Design the shaft on which a puffing cannon's latch hook turns. Measure from the hook's middle plane.

- The hook is 30 mm thick, with a 25 mm bore and an 8 mm cross hole through its middle, nearly in line with its pull. Hook and shaft turn together.
- Dry bushes, bored 25, carry the shaft from 38 to 49.5 mm on both sides.
- On the far side, a lever's hub fills 50 to 96 mm. Its bore is 25 mm and its keyway 14 mm wide, for an 8 x 7 x 36 key, so the hook can run ahead of the lever. The hub must turn on the shaft but not slide off.
- The shaft goes in from the far side with the hub on it. On the near side, an M20 lock nut and a 3 mm washer hold it.

At 12.4 bar the hook pulls with 6.4 kN, and the lever turns it against 45 Nm. Steam, washing and about 200 °C. We build 100 a year.

Strength at the cross hole decides the material. Each bush carries 3.2 kN, which bends the middle with 3.2 x (43.75 - 7.5) = 116 Nm. The hole opens on the stretched side and cuts the section modulus to about 690 mm³, so the stress is 168 MPa. Quenched and tempered 42CrMo4 yields at 650 or more, which leaves room for the jerk of each shot. Nickel plating keeps steam off.

The shaft is turned in one piece:
- a head, 35 x 6 mm, that keeps the hub on with 0.5 mm of play;
- a shank of 24.92 mm, 146.5 long, that runs freely in hook, bushes and hub;
- an M20 end, 25 mm long, thin enough to pass through the bushes. Its shoulder stops the washer 0.5 mm off the bush, so the nut can be tight while the shaft turns.

The key's seat is milled 4 mm deep, in the middle of the hub's length. The 8 mm hole takes a pin through the hook.

The part in OpenSCAD (millimetres):

```openscad
// Latch shaft.

$fn = 96;

// the cross pins are ISO 8752 spring pins, 0.5 larger when free
PIN = 8;
PIVOT = 25;
PLAY = 0.08;
END_PLAY = 0.5;
CHEEK_T = 8;
CHEEK_GAP = 80;
LATCH_HEAD = [35, 6];
LATCH_END = [20, 25];
LATCH_BUSH_FLANGE = [35, 1.5];
LATCH_NUT_Y = CHEEK_GAP / 2 + CHEEK_T + LATCH_BUSH_FLANGE[1] + END_PLAY;
LATCH_HUB_L = 46;
LATCH_KEY = [36, 8, 7];
LATCH_KEY_SUNK = 4;
LATCH_HUB_Y = LATCH_NUT_Y + LATCH_HUB_L;
CHAMFER = 2;

module shaft() {
    head_r = LATCH_HEAD[0] / 2;
    pivot_r = (PIVOT - PLAY) / 2;
    end_r = LATCH_END[0] / 2;
    head_top = -LATCH_HUB_Y - END_PLAY;
    bottom = head_top - LATCH_HEAD[1];
    top = LATCH_NUT_Y + LATCH_END[1];

    rotate_extrude()
        polygon([
            [0, bottom],
            [head_r - CHAMFER, bottom],
            [head_r, bottom + CHAMFER],
            [head_r, head_top],
            [pivot_r, head_top],
            [pivot_r, LATCH_NUT_Y],
            [end_r, LATCH_NUT_Y],
            [end_r, top - CHAMFER],
            [end_r - CHAMFER, top],
            [0, top]
        ]);
}

module pin_hole() {
    rotate([0, 90, 0])
        cylinder(d = PIN, h = PIVOT, center = true);
}

module key_seat() {
    translate([PIVOT / 2 - LATCH_KEY_SUNK, 0, LATCH_HUB_L / 2 - LATCH_HUB_Y])
        hull()
            for (side = [-1, 1])
                translate([0, 0, side * (LATCH_KEY[0] - LATCH_KEY[1]) / 2])
                    rotate([0, 90, 0])
                        cylinder(d = LATCH_KEY[1], h = LATCH_KEY[2]);
}

difference() {
    shaft();
    pin_hole();
    key_seat();
}
```
